A prosthetic leg's socket must tilt on the knee below it and then stay put. Your piece is the link.

Zero is the neck of the knee's alignment pyramid, z up. The pyramid is 12 mm high, with four flanks at 14° cut from an 18 mm round stub whose top edge has a 2.5 mm radius. The flanks spread upward, to 16 mm across at the top. It stands on a dome of 25 mm radius, centred 23.3 mm below zero. Four M8 x 14 set screws press square on the flanks, 7.5 mm up. Past about 2° of tilt the fitter takes a longer screw on one side and a shorter one opposite.

The socket's anchor starts at z 15.1 and has an M36 x 1.5 thread, 13 mm deep. A clamp in the anchor grips your thread once the socket is turned to the right angle.

Tilt must reach 7° each way. The joint carries 1,470 N with up to 100 N·m, every step, outdoors and wet. We need 3,000 a year.

The piece is a ring that rides on the dome and screws into the anchor. Its lower face is hollowed to the dome's 25 mm radius, so it bears on a face and not on an edge as it tilts.

The bore is 26.2 mm. At 7° the pyramid's top edge swings out to about 12.95 mm, which leaves 0.15 mm.

The set screws act about 31 mm above the dome's centre, so 100 N·m puts 3.2 kN on one of them. A 41 mm outside diameter gives each M8 screw about 6 to 7.5 mm of thread, least on its lower side. That is with the joint straight. At 7° one screw runs in about 3.5 mm further, which leaves an M8 x 14 only 3 to 5 mm of thread. The fitter must put an M8 x 16 there, which keeps 5 to 7 mm.

Above the collar, which ends at 12.6 mm, a 2.5 mm relief leads into the M36 x 1.5 thread. The thread ends at 27.6 mm, 0.5 mm short of the anchor's full depth. In the relief the wall is 3.8 mm, and 100 N·m gives about 41 MPa.

I turn it from stainless 420, tap the four holes in a jig, then harden and temper it, so that screw threads and seat resist wear.

The part in OpenSCAD (millimetres):

```openscad
// Socket receiver.

$fn = 96;

KNEE_Z = 500;
PYRAMID_W = 16;
PYRAMID_H = 12;
PYRAMID_D = 18;
FLANK = 14;
DOME_R = 25;
DOME_DROP = sqrt(pow(DOME_R, 2) - pow(PYRAMID_D / 2, 2));  // from the pyramid's neck down to the dome's centre
RECEIVER_D = 41;
RECEIVER_BORE = 26.2;
RECEIVER_SEAT_R = 15.5;
RECEIVER_H = 12.6;
SET_SCREW_Z = 7.5;
SET_SCREW_L = 14;
KNEE_NECK_Z = 45.4;
ANCHOR_THREAD = 36;
ANCHOR_Z = 560.5;
ANCHOR_TAPPED = 13;

// Height of the dome at that radius, from the pyramid's neck.
function dome_z(r) = sqrt(pow(DOME_R, 2) - pow(r, 2)) - DOME_DROP;

RECEIVER_TOP = ANCHOR_Z + ANCHOR_TAPPED - 0.5 - KNEE_Z - KNEE_NECK_Z;

// The outer ends of the four set screws, square to the pyramid's flanks.
module set_screw_planes() {
    reach = PYRAMID_W / 2 - (PYRAMID_H - SET_SCREW_Z) * tan(FLANK);
    for (k = [0:3])
        rotate([0, 0, 90 * k])
            translate([reach, 0, SET_SCREW_Z])
                rotate([0, 90 + FLANK, 0])
                    translate([0, 0, SET_SCREW_L])
                        children();
}

// The start of a receiver's half section: the hollow face that rides on the dome.
function receiver_seat(steps = 12) = concat(
    [for (i = [0:steps])
        let (r = RECEIVER_BORE / 2 + (RECEIVER_SEAT_R - RECEIVER_BORE / 2) * i / steps)
        [r, dome_z(r)]],
    [[16.2, dome_z(RECEIVER_SEAT_R)], [17.4, -2.8]]
);

module socket_receiver_blank() {
    r = RECEIVER_D / 2;
    thread = ANCHOR_THREAD / 2;
    top = RECEIVER_TOP;
    rotate_extrude()
        polygon(concat(receiver_seat(), [
            [r, 4.5],
            [r, RECEIVER_H],
            [thread - 1.1, RECEIVER_H],
            [thread - 1.1, RECEIVER_H + 2.5],
            [thread, RECEIVER_H + 2.5],
            [thread, top - 1],
            [thread - 1, top],
            [RECEIVER_BORE / 2, top]
        ]));
}

difference() {
    socket_receiver_blank();
    set_screw_planes()
        translate([0, 0, 3 - (SET_SCREW_L - 1)])
            cylinder(d = 8, h = SET_SCREW_L - 1);
}
```
